Six laser sensors keep a lobby robot from driving down stairs. Each needs a holder that aims it at the floor ahead.

- The holder stands on a flat deck, 217 mm above the floor. Take as datum a line on the deck, across the beam.
- Deck threads: two M3, 20 mm apart, 15 mm behind the line.
- Sensor: M12 barrel, 30 mm long, with a 15 mm flange in front and a nut 15 mm across flats and 3 mm thick behind.
- The flange seats 5 mm ahead of the line and 13 mm above the deck; the beam points forward and 20 degrees down.
- The deck is cut away for the beam from 24 mm ahead of the line.
- The aim must hold without adjustment. The only load is the sensor's 16 g and its lead.
- 1,200 a year.

With no adjustment allowed, the angle has to be built in. One fold in 1.52 mm steel does it: the foot lies on the deck and the leg leans forward 20 degrees from upright, so a sensor square to the leg looks 20 degrees down. Laser cutting, one bend and zinc plating suit 1,200 a year without a tool.

The sensor hole is 12.2 mm, centred 14 mm up the leg. There the corners of the nut, 8.7 mm from its centre, stay clear of the bend. The leg is 26 mm long, which leaves 6 mm of metal above the hole.

The foot is 30 mm wide and 24 mm long, with two 3.4 mm holes. At 20 mm apart, the screw heads lie just outside the 12 mm barrel as seen from above, so a key reaches them with the sensor in place.

The model, in CadQuery:

```python
"""Cliff bracket."""

import math
import cadquery as cq

CLEAR = {3: 3.4, 4: 4.5, 5: 5.5, 6: 6.6, 8: 8.2, 10: 10.5}
LIGHT_SHEET, SHEET, HEAVY_SHEET = 1.52, 2.28, 3.04
BEND_R = {LIGHT_SHEET: 1.6, SHEET: 2.5, HEAVY_SHEET: 3.2}
CLIFF_DIP = 20
CLIFF_SENSOR = (12, 30)
CLIFF_BRACKET = (30, 24, 26)
CLIFF_RISE = 14
CLIFF_SCREWS = (10, -15)
SIDES = (1, -1)
sin, cos, tan = (lambda degrees, f=f: f(math.radians(degrees)) for f in (math.sin, math.cos, math.tan))


CLIFF_SEAT = cq.Plane(
    origin=(0, CLIFF_RISE * sin(CLIFF_DIP), CLIFF_RISE * cos(CLIFF_DIP)),
    xDir=(-1, 0, 0),
    normal=(0, cos(CLIFF_DIP), -sin(CLIFF_DIP)),
)


def make_cliff_bracket():
    wide, foot, high = CLIFF_BRACKET
    t = LIGHT_SHEET
    top = (high * sin(CLIFF_DIP), high * cos(CLIFF_DIP))
    inner = (-t * tan((90 - CLIFF_DIP) / 2), t)
    bracket = (
        cq.Workplane("YZ")
        .polyline([
            (-foot, 0),
            (0, 0),
            top,
            (top[0] - t * cos(CLIFF_DIP), top[1] + t * sin(CLIFF_DIP)),
            inner,
            (-foot, t),
        ])
        .close()
        .extrude(wide / 2, both=True)
    )
    # the bend, outside and inside
    bracket = bracket.edges("|X").edges(cq.selectors.NearestToPointSelector((0, 0, 0))).fillet(BEND_R[t] + t)
    bracket = bracket.edges("|X").edges(cq.selectors.NearestToPointSelector((0, *inner))).fillet(BEND_R[t])

    x, y = CLIFF_SCREWS
    screws = cq.Workplane("XY").pushPoints([(side * x, y) for side in SIDES]).circle(CLEAR[3] / 2).extrude(2 * t)
    sensor = cq.Workplane(CLIFF_SEAT).circle((CLIFF_SENSOR[0] + 0.2) / 2).extrude(-2 * t)
    return bracket.cut(screws).cut(sensor)


result = make_cliff_bracket()
```
